We need a cover for a curved steel tray in which a stop slider runs. It keeps the slider down. Datum: the tray's top face, the robot's turning axis, and the tray's middle as 0°.

The tray spans radii 368 to 444 and ends 58.5 mm past ±24°. It has M8 threads at radii 377 and 435, at ±2.5°, ±7.5°, ±12.5°, ±17.5° and ±29°, 22 deep. The slider's body spans radii 384 to 428. Its nose stands up through your part: radii 398 to 421, 36 long, travelling ±11.8° and up to 55 mm further when a buffer crumples. In such a crash the slider tips and lifts with about 60 kN at one end. A dog on the turning column passes over radii 403 to 447, with its underside 23 mm above the datum; nothing may touch it. Yearly need: 400.

The lid is a flat curved plate with one slot, so it is laser cut from S235, then drilled and counterbored.

It is 15 mm thick, which leaves 8 mm under the passing dog. M8 heads are 8 mm high and would just reach the dog if they stood on top, so they are sunk 9 mm and end 1 mm below the surface.

The slot spans radii 397 to 422, 1 mm clear of the nose on each side. Its ends leave the nose about 8 mm when a buffer is fully used up, so that the buffer and not the lid stops the robot.

All twenty threads of the tray are used. The slider lifts between four of them; at 10.9 grade these yield at 34 kN each, 136 kN together. The lid pries on them: the slider's edge lifts it 7 mm to one side of the screws, and it heels on the tray's edge 9 mm to the other, so 60 kN becomes 60 × 16/9 = 107 kN, which the four hold. Where the lifting end passes right beside a pair, 107 kN would be too much for its two screws, which yield at 68 kN together. They bear the 60 kN itself, and the lid carries the prying on to the next pair on either side: 30 kN × 7 mm = 210 N m at each screw, half of it each way, which loads each neighbour with 105 / 9 = 12 kN. This twists the narrower strip beside the slot, 22 × 15 mm, with about 92 MPa, where S235 yields at 136 in shear. The pair can stretch a little before its neighbours help, so the screws are renewed after a crash. The edges are broken and the plate is blackened.

The model, in FreeCAD:

```python
"""Stop lid."""

import math
import FreeCAD as App
import Part
from FreeCAD import Vector


def polar(radius, angle):
    return Vector(radius * math.cos(math.radians(angle)), radius * math.sin(math.radians(angle)), 0)


CLEAR = {3: 3.4, 4: 4.5, 5: 5.5, 6: 6.6, 8: 9, 10: 11, 12: 13.5, 16: 17.5, 20: 22}
LIMITS = {"A1": (-185, 185), "A2": (-146, 0), "A3": (-119, 155), "A4": (-350, 350), "A5": (-125, 125), "A6": (-350, 350)}
OVERTRAVEL = 1.5
LONG_BUFFER, LONG_STROKE = 85, 55
SLIDER_R = 406
DOG_SIZE = (44, 40, 36)
TRAY_WALL = 16
TRAY_LID_T = 15
TRAY_SEAT = 6
SLIDER_WIDTH = 44
NOSE_RADII = (398, 421)
NOSE_ANGLE, BUFFER_ANGLE = 5.3, 12.2  # from the slider's middle to that of the dog when they touch, and to that of each buffer
SLIDER_TRAVEL = LIMITS["A1"][1] + OVERTRAVEL + NOSE_ANGLE - 180


def beside_slider(room):
    return [SLIDER_R + k * (SLIDER_WIDTH / 2 + room) for k in (-1, 1)]


TRAY = (beside_slider(TRAY_WALL), SLIDER_TRAVEL + BUFFER_ANGLE, LONG_BUFFER / 2 + TRAY_WALL, 8)
TRAY_SCREWS = [polar(r, k * a) for r in beside_slider(TRAY_WALL / 2 - 1) for k in (-1, 1) for a in (2.5, 7.5, 12.5, 17.5, 29)]
NOSE_SLOT = ((NOSE_RADII[0] - 1, NOSE_RADII[1] + 1), SLIDER_TRAVEL + NOSE_ANGLE, LONG_STROKE + 10 - DOG_SIZE[1] / 2, 4)


def bow(radii, angle, past, corner, height):
    """A piece of a ring about the origin; its ends lie parallel to the radii at that angle to either side of x, and so far past them."""
    inner, outer = ([polar(r, k * (angle + math.degrees(math.asin(past / r)))) for k in (-1, 0, 1)] for r in radii)
    wire = Part.Wire([
        Part.Arc(*outer).toShape(),
        Part.LineSegment(outer[2], inner[2]).toShape(),
        Part.Arc(*inner[::-1]).toShape(),
        Part.LineSegment(inner[0], outer[0]).toShape(),
    ])
    solid = Part.Face(wire).extrude(Vector(0, 0, height))
    upright = [e for e in solid.Edges if e.BoundBox.ZLength > height / 2]
    return solid.makeFillet(corner, upright)


part = bow(*TRAY, TRAY_LID_T)
part = part.cut(bow(*NOSE_SLOT, TRAY_LID_T))

screws = []
for at in TRAY_SCREWS:
    screws.append(Part.makeCylinder(CLEAR[8] / 2, TRAY_LID_T + 2, at + Vector(0, 0, -1)))
    screws.append(Part.makeCylinder(14 / 2, TRAY_LID_T - TRAY_SEAT + 1, at + Vector(0, 0, TRAY_SEAT)))
part = part.cut(screws)

result = part
Part.show(result)
```
